We need the rotating top of an outrunner motor for a drone's propeller. It joins magnet ring, shaft and propeller, and should help to cool the winding. It turns at up to 6,500 rpm with 3 N m and 112 N of upward thrust, in air of 45 °C with spray about.

Heights count from the top edge of the magnet ring, which is steel, 70 mm outside and 66.4 mm in bore. The magnets in it are 62.8 mm across inside and end at -5. The shaft's seat is 10.03 mm in diameter and runs from -1.5 to +9. A spacer meets it below; a 14 mm head, 2 mm high, closes it above. The stator's iron is 62 mm across and ends at -5; its coil heads, 59 mm across, end at -3. Air can enter at the motor's foot.

The propeller hub sits flat at +4, with an 18 mm pocket, 7.5 mm deep, to centre it. Its M3 screws stand at ±6 and ±15 mm from the axis. Make 1,600 a year.

Everything here must run true to the shaft, so I turn the bell from 6061-T6, with the ring's seat and the shaft's bore cut in one chucking.

A 4 mm spigot, 66.45 mm across, is pressed into the steel ring. Aluminium expands more than steel, so a hot motor tightens the fit. The spigot ends 1 mm above the stator's iron and the magnets. The shaft's bore is 10.5 mm long, and the shaft's head rests on the boss, so thrust doesn't depend on the press fit. The boss is 17.97 mm across and 5 mm high, and centres the propeller. The web is 5.5 mm thick and takes the four M3 threads.

For cooling, 16 radial slots, 6 mm wide, are milled under the crown. They open 2 mm above the ring, 16 x 6 x 2 = 192 mm² in all, and throw air outward as they turn. They also cut through the spigot, which grips the ring with the 16 lands between them. Over the slots 2 mm of crown remains, thinning to 1 mm at the rim.

The part in build123d (millimetres):

```python
"""Bell. Its spigot is pressed into the magnet ring, so heat tightens the fit. The slots under its crown are a centrifugal fan:
it draws air in at the motor's foot, up through the winding and out at the rim.
The magnet ring's top edge, from which the brief counts heights, is at z = 48.5 here."""

from build123d import *

LEAD_IN = 0.5
SHAFT_D = 10
RING_D = 70
RING_WALL = 1.8
RING_Z = (23.5, 48.5)
RING_PRESS = 0.05
BELL_D = 73
BELL_TOP = 52.5
BELL_WEB = 47
BELL_SPIGOT = (30.3, 4)
BOSS_D, BOSS_H, BOSS_PLAY = 18, 5, 0.03  # the bell's boss, which centres the propeller
FAN_SLOTS, FAN_SLOT_W, FAN_R, FAN_Z = 16, 6, 23, 50.5
HUB_BOLT = (6, 15)
SUB = Mode.SUBTRACT


def quad(x, y):
    """Four places, mirrored about both axes."""
    return [(x, y), (-x, y), (-x, -y), (x, -y)]


def rod(d, start, end, mode=Mode.ADD, d2=None):
    """A pin, boss or hole between two points; with d2 it tapers."""
    run = Vector(end) - Vector(start)
    plane = Plane(start, z_dir=run)
    add(Solid.make_cone(d / 2, d2 / 2, run.length, plane) if d2 else Solid.make_cylinder(d / 2, run.length, plane), mode=mode)


def spun(outline, mode=Mode.ADD, at=Plane.XY):
    """A half section of (radius, height) points, revolved about the plane's z axis."""
    section = Face(Wire.make_polygon([(r, 0, z) for r, z in outline]))
    add(at * Solid.revolve(section, 360, Axis.Z), mode=mode)


RING_SEAT, BELL_FOOT, BOSS_R, BOSS_TOP = RING_D / 2 - RING_WALL + RING_PRESS / 2, RING_Z[1] - BELL_SPIGOT[1], (BOSS_D - BOSS_PLAY) / 2, BELL_TOP + BOSS_H
BELL_CROWN = [(BOSS_R - LEAD_IN, BOSS_TOP), (BOSS_R, BOSS_TOP - LEAD_IN), (BOSS_R, BELL_TOP), (24, BELL_TOP), (BELL_D / 2, BELL_TOP - 1)]
BELL_RIM = [(RING_SEAT - 0.3, BELL_FOOT), (RING_SEAT, BELL_FOOT + 0.3), (RING_SEAT, RING_Z[1]), (BELL_D / 2, RING_Z[1])]
BELL_INSIDE = [(BELL_SPIGOT[0], BELL_FOOT), (BELL_SPIGOT[0], BELL_WEB)]

with BuildPart() as bell:
    spun([*BELL_CROWN, *BELL_RIM[::-1], *BELL_INSIDE, (SHAFT_D / 2, BELL_WEB), (SHAFT_D / 2, BOSS_TOP)])
    with BuildSketch(Plane.XY.offset(BELL_FOOT)):
        with PolarLocations((FAN_R + BELL_D / 2) / 2, FAN_SLOTS):
            SlotCenterToCenter(BELL_D / 2 - FAN_R, FAN_SLOT_W)
    extrude(amount=FAN_Z - BELL_FOOT, mode=SUB)
    for x, y in quad(*HUB_BOLT):
        rod(3, (x, y, BELL_WEB), (x, y, BELL_TOP), SUB)

result = bell.part
```
